One segment of a robotic finger is a clear resin body that can't carry the joints' loads. A pair of identical plates, one on each side, takes them. Design that plate.

Datum: the finger's mid-plane and the lower joint's axis. The upper axis is parallel, 21 mm above. At both joints a bush of 3.96 mm diameter passes through the pair and must slip in. A spring fills the space to 4.3 mm on either side of the mid-plane. The neighbouring segments' ears begin at 6.1 mm, and their pocket leaves a radius of 5.0 mm round each axis.

Worst load: 30 N from the side at the finger's end, 80.8 mm above the lower axis. A thin sensor lead runs past the edges. Rain and sap reach the joints. 720 plates a year.

Between spring and ears there is 1.8 mm. A 1.5 mm sheet fills it and leaves 0.3 mm to the ears, with the plates' middles 10.1 mm apart.

The side knock becomes a pull in one plate and a push in the other: 30 x 80.8 / 10.1 = 240 N. The waist between the eyes is 2.5 mm wide, so it sees 240 / 3.75 = 64 MPa. Stainless 304 yields at about 200 MPa, and it doesn't rust in the open joints.

The eyes have a radius of 4.7 mm, 0.3 less than the pocket. Round the 4 mm bore that leaves 8.1 mm² of metal, more than twice the waist. Fillets of 3 mm lead from eye to waist.

The outline is flat, so a laser cuts it from sheet. A laser's hole is too rough for the bush's slip fit, so both eyes are drilled and reamed in a jig, which also holds the 21 mm. Tumbling then takes off the edges that could chafe the lead.

The model, in build123d:

```python
"""Link plate, drawn flat: z runs along the lower joint's axis and +y points up the finger. One face lies on z = 0, which is not the finger's mid-plane."""

from build123d import *

ROOT_L = 21
LINK_T = 1.5
LINK_EYE_R = 4.7
LINK_WAIST = 2.5
LINK_FILLET = 3
BUSH_D = 4


def link_outline():
    """Two eyes on a narrow waist, along y."""
    with BuildSketch() as outline:
        with Locations((0, 0), (0, ROOT_L)):
            Circle(LINK_EYE_R)
        Rectangle(LINK_WAIST, ROOT_L, align=(Align.CENTER, Align.MIN))
        fillet(outline.vertices().filter_by_position(Axis.X, -LINK_WAIST, LINK_WAIST), LINK_FILLET)
    return outline.sketch


with BuildPart() as plate:
    extrude(link_outline(), amount=LINK_T)
    with Locations((0, 0), (0, ROOT_L)):
        Hole(BUSH_D / 2)

result = plate.part
```
